Two limit switches sit inside a claw actuator's rectangular tube, where no tool reaches. This part carries them. Lengths run from the tube's rear end.

- Tube: 2 mm wall, 46 x 31 mm inside with 4 mm corner radii. The part lies on a 31 mm side.
- Switches: 19.8 mm long and 6.4 mm thick, each with two M2 screws 9.5 mm apart. The screw pairs are centred at 14.5 and 129 mm, on a line 4 mm off the side's centre line.
- Each lever is 3.6 mm wide, in the middle of the switch's thickness. A passing arm must cover all of it; the arm's edge runs 4.5 mm from the tube's wall.
- The first 24 mm of the tube's outside is enclosed by a housing.
- A cable grommet 12 mm across sits at 176 mm.
- The switch positions set the stroke.
- Two a year.

Since no tool reaches inside, the switches are screwed on at the bench and go in together on one strip. Two screws through the tube's wall then hold it from outside.

The strip is 4 mm aluminium. That gives the M2 and M3 screws thread enough, which the 2 mm tube would not. It also lifts the levers to between 5.4 and 9 mm from the wall, so the arm, starting at 4.5 mm, covers them fully.

A width of 20 mm stays on the flat between the tube's corner radii, which is 23 mm. The length of 142 mm backs both switches from end to end and stops well short of the grommet.

The two M3 holes are on the centre line at 49 and 94 mm, clear of the housing. The outline is laser-cut, and the laser only marks the holes' centres: they are drawn at the threads' full 2 and 3 mm, and cut so they would leave no metal to tap. They are then drilled 1.6 mm for M2 and 2.5 mm for M3, and tapped.

CAD program (OpenSCAD, mm):

```openscad
// Switch strip. z runs along the tube, whose rear end lies at z = 86; the strip lies on the tube's wall at x = -30.5.

$fn = 96;

switch_pitch = 9.5; // between the mounting holes
outer_w = 50;
outer_wall = 2;
outer_x = -7.5;
strip_t = 4;
strip_w = 20;
strip_z = [88, 230];
strip_screws = [135, 180];
strip_x = outer_x - outer_w / 2 + outer_wall;
switch_y = -4;
switch_zs = [100.5, 215];

// Drawn with y across and z up
module strip_profile() {
    difference() {
        translate([-strip_w / 2, strip_z[0]])
            offset(r = 2) offset(delta = -2)
                square([strip_w, strip_z[1] - strip_z[0]]);
        for (z = switch_zs, s = [-1, 1])
            translate([switch_y, z + s * switch_pitch / 2])
                circle(r = 1);
        for (z = strip_screws)
            translate([0, z])
                circle(r = 1.5);
    }
}

translate([strip_x, 0, 0])
    rotate([90, 0, 90])
        linear_extrude(height = strip_t)
            strip_profile();
```
